A robot arm's cables rise through the middle of its base into a turret that turns round them. This part keeps the gear grease away from the cables. Heights count upward from the underside of the base's deck.

1. The deck has a 65 mm bore, 22 mm long, with a 30° lead-in 2 mm deep. Four M5 threads lie round it on an 84 mm circle, on the underside.
2. The turret's lip seal, 65 × 80 × 8 mm, runs on the part from 147 to 155 mm. It turns ±180° at up to 204°/s.
3. Turning gears leave a 68 mm hole between deck and seal.
4. Two cable bundles, 29 and 23 mm thick, pass side by side and must not chafe.
5. Grease must not leak down through the deck's bore.
6. The part goes in from below, where screw heads begin 58.5 mm from the axis.
7. 500 are needed a year.

The part is a fixed sleeve, a seal track and a plug for the deck at once. I turn it from C45 tube. C45 takes induction hardening where the lip runs, and the outside is then ground.

The outside is 64.96 mm, which slides into the deck's bore and leaves 1.5 mm to the turning gears. The bore is 57 mm, so the bundles' 52 mm pass with 5 mm to spare. Both mouths are chamfered for the cables.

A groove 11 mm above the flange holds a 2 mm O-ring, squeezed to 1.6 mm in the deck's bore. The wall is 4 mm, and 2.4 mm remains under the groove.

The flange is 98 mm across and 6 mm thick. It takes the four M5 screws and stays inside the ring of screw heads. The top ends at 158 mm, 3 mm above the seal. The lip looks down toward the grease, so the tube meets its open side as it is pushed up, and a blunt end can fold it. A 65 mm shaft wants a lead-in down to 61 mm, at 30° or less to the axis; a plain chamfer, 1 mm at 45°, would leave the end at 63 mm. So the outer chamfer is 2 mm deep and 3.5 mm long, which brings the end to 61 mm. It begins at 154.5 mm, above the lip's track, and leaves a 0.5 mm rim beside the mouth's chamfer.

CAD program (OpenSCAD, mm):

```openscad
// Cable tube. Heights count upward from the underside of the base; the underside of its deck is at z = 167.

$fn = 192;

LEAD_IN = 0.5;
GROOVE_DEPTH = 1.6;
GROOVE_WIDTH = 2.6;
CLEARANCE = 5.5;  // M5

PILOT_PLAY = 0.04;  // comes off every spigot
DECK_UNDER = 167;
TUBE_D = 65;
TUBE_BORE = 57;
TUBE_FLANGE = 98;
TUBE_PCD = 84;
TURRET_TOP = 322;

TUBE_FLANGE_T = 6;
TUBE_TOP = TURRET_TOP + 3;
TUBE_GROOVE = 178;
TUBE_LEAD_DEPTH = 2;  // a slim lead-in at the top, which opens the seal's lip
TUBE_LEAD_LENGTH = 3.5;
BORE_CHAMFER_BOTTOM = 2;
BORE_CHAMFER_TOP = 1.5;

eps = 0.01;

// For an O-ring, in the profile of a spigot of that radius.
function cord_groove(r, low) =
    let (floor_r = r + PILOT_PLAY / 2 - GROOVE_DEPTH)
    [[r, low], [floor_r, low], [floor_r, low + GROOVE_WIDTH], [r, low + GROOVE_WIDTH]];

module cable_tube_profile() {
    bore = TUBE_BORE / 2;
    flange = TUBE_FLANGE / 2;
    r = (TUBE_D - PILOT_PLAY) / 2;
    bottom = DECK_UNDER - TUBE_FLANGE_T;
    polygon(concat(
        [
            [bore, bottom + BORE_CHAMFER_BOTTOM],
            [bore + BORE_CHAMFER_BOTTOM, bottom],
            [flange - LEAD_IN, bottom],
            [flange, bottom + LEAD_IN],
            [flange, DECK_UNDER],
            [r, DECK_UNDER]
        ],
        cord_groove(r, TUBE_GROOVE),
        [
            [r, TUBE_TOP - TUBE_LEAD_LENGTH],
            [r - TUBE_LEAD_DEPTH, TUBE_TOP],
            [bore + BORE_CHAMFER_TOP, TUBE_TOP],
            [bore, TUBE_TOP - BORE_CHAMFER_TOP]
        ]
    ));
}

module screw_holes() {
    for (a = [45 : 90 : 315])
        rotate([0, 0, a])
            translate([TUBE_PCD / 2, 0, DECK_UNDER - TUBE_FLANGE_T - eps])
                cylinder(d = CLEARANCE, h = TUBE_FLANGE_T + 2 * eps);
}

difference() {
    rotate_extrude() cable_tube_profile();
    screw_holes();
}
```
